This upright wall ties together the welded axle frame of a crate-carrying robot; 60 are needed a year. Heights are from the ground, widths from the centre line. It stands on a belly plate whose top is level at 173 mm out to 80 mm, slopes down to 84 mm at 166 mm, and runs level beyond. Its inner face meets the edge of a 10 mm beam, underside at 316 mm, 28 mm outward of the axle. Above the beam it fits between side supports with inner faces at 231 mm; their top flanges reach in to 200 mm. A deck plate lies at 482 mm, loaded by posts centred 106 mm outward of the axle. Steered hubs need everything beyond 139 mm free between heights 150 and 270 mm. Two M10 towing eyes sit at ±96 mm, height 208 mm. The axle carries 3.4 kN, and weight matters.

The wall has to follow a stepped belly plate, pass between two swinging hubs and spread out again under the deck. One laser-cut blank of 5 mm S355 does all three, with a single bend. Its foot copies the belly plate's top, so the weld runs along the whole slope. Its waist is 136 mm each side, clear of the hubs, and above the beam it widens to 231 mm to meet the supports.

The upper half leans outward by 14° from a height of 350 mm. It then meets the deck plate about 61 mm from the axle, so the plate overhangs it by 45 mm to the posts' middle; an upright wall would leave 73 mm. The top corners are notched 3 mm clear of the supports' flanges.

Six large windows save weight. Above the belly plate at least 115 mm of width remains at any level, and 3.4 kN over 575 mm² is 6 MPa. The towing eyes pass through 11 mm holes in solid metal between the windows and the foot. No hole or window crosses the beam's edge, between heights 316 and 326 mm: a 5.5 mm hole on the line of its upper weld would lie half over that edge and interrupt the weld.

The model, in build123d:

```python
"""Bulkhead."""

import math
from build123d import *

plate = 5  # frame
plate_bend = 6
slab = 10  # deck plate
clear = {3: 3.4, 4: 4.5, 5: 5.5, 6: 6.6, 8: 9, 10: 11}
frame_top = 492
beam_z = 316
beam_half = 28
belly_top = 173
belly_bend = 10
arm_top = 84
belly_knees = (80, 166)
bulkhead_face = -beam_half - plate
bulkhead_knee, bulkhead_lean = 350, 14
eye_x, eye_z = 96, 208
support_x = 236
support_top = frame_top - slab
support_flange = 36
CUT = Mode.SUBTRACT


def outline(points, radius=0, plane=Plane.XY):
    """A closed outline. Its corners have the given radius, or their own as a third number."""
    with BuildSketch(plane) as sketch:
        Polygon(*[p[:2] for p in points], align=None)
        for p in points:
            if r := p[2] if len(p) > 2 else radius:
                fillet(sketch.vertices().sort_by_distance((*p[:2], 0))[0], r)
    return sketch.sketch


def flipped(points):
    return [(-p[0], *p[1:]) for p in reversed(points)]


def both_sides(half):
    """The right half of an outline, and its mirror image."""
    return half + flipped([p for p in half if p[0]])


def across_y(y):
    """A sketch plane at y, with (x, z) as its coordinates; it faces -y."""
    return Plane.XZ.offset(-y)


def holes(points, diameter, plane=Plane.XY):
    with BuildSketch(plane) as sketch:
        with Locations(*points):
            Circle(diameter / 2)
    return sketch.sketch


def bulkhead_blank():
    """The wall's two flat parts in one plane. The bend between them adds 2 mm to the height of the blank that is cut."""
    edge = support_x - plate
    top = bulkhead_knee + (support_top - bulkhead_knee) / math.cos(math.radians(bulkhead_lean)) - 2.8
    shoulder, notch = top - 13, support_x - support_flange - 3
    with BuildSketch() as blank:
        add(outline(both_sides([(belly_knees[0], belly_top, belly_bend + 6), (belly_knees[1], arm_top, belly_bend + 1), (180, arm_top), (180, 90, 4), (136, 150, 40), (136, beam_z, 30),
                                (edge, beam_z), (edge, shoulder), (notch, shoulder, 3), (notch, top)])))
        for window in (outline(both_sides([(0, 283), (38, 226)]), 6), outline(both_sides([(0, 322), (92, top - 30)]), 9)):
            add(window, mode=CUT)
        for points, radius in (([(20, 292), (108, 292), (108, 222), (84, 222)], 8), ([(42, 335), (204, 335), (204, top - 40), (176, top - 26), (130, top - 26)], 10)):
            add([outline(points, radius), outline(flipped(points), radius)], mode=CUT)
        add(holes([(-eye_x, eye_z), (eye_x, eye_z), (0, 203)], clear[10]), mode=CUT)
        add(holes([(-42, 203), (42, 203)], 14), mode=CUT)
        add(holes([(0, 300), (-124, 303), (124, 303)], clear[6]), mode=CUT)
        add(holes(both_sides([(30, 299), (218, 335)]), clear[5]), mode=CUT)
    return blank.sketch


blank = bulkhead_blank()
knee = Axis((0, bulkhead_face - plate_bend, bulkhead_knee), (1, 0, 0))
upright = across_y(bulkhead_face)
with BuildPart() as bulkhead:
    with BuildSketch(upright):
        add(blank)
        Rectangle(4 * support_x, bulkhead_knee, align=(Align.CENTER, Align.MIN), mode=Mode.INTERSECT)
    extrude(amount=-plate)
    revolve(bulkhead.faces().filter_by(Plane.XY).group_by(Axis.Z)[-1], knee, bulkhead_lean)
    with BuildSketch(Location(knee.position) * Rot(X=bulkhead_lean) * Location(-knee.position) * upright.location):
        add(blank)
        Rectangle(4 * support_x, bulkhead_knee, align=(Align.CENTER, Align.MIN), mode=CUT)
    extrude(amount=-plate)

result = bulkhead.part
```
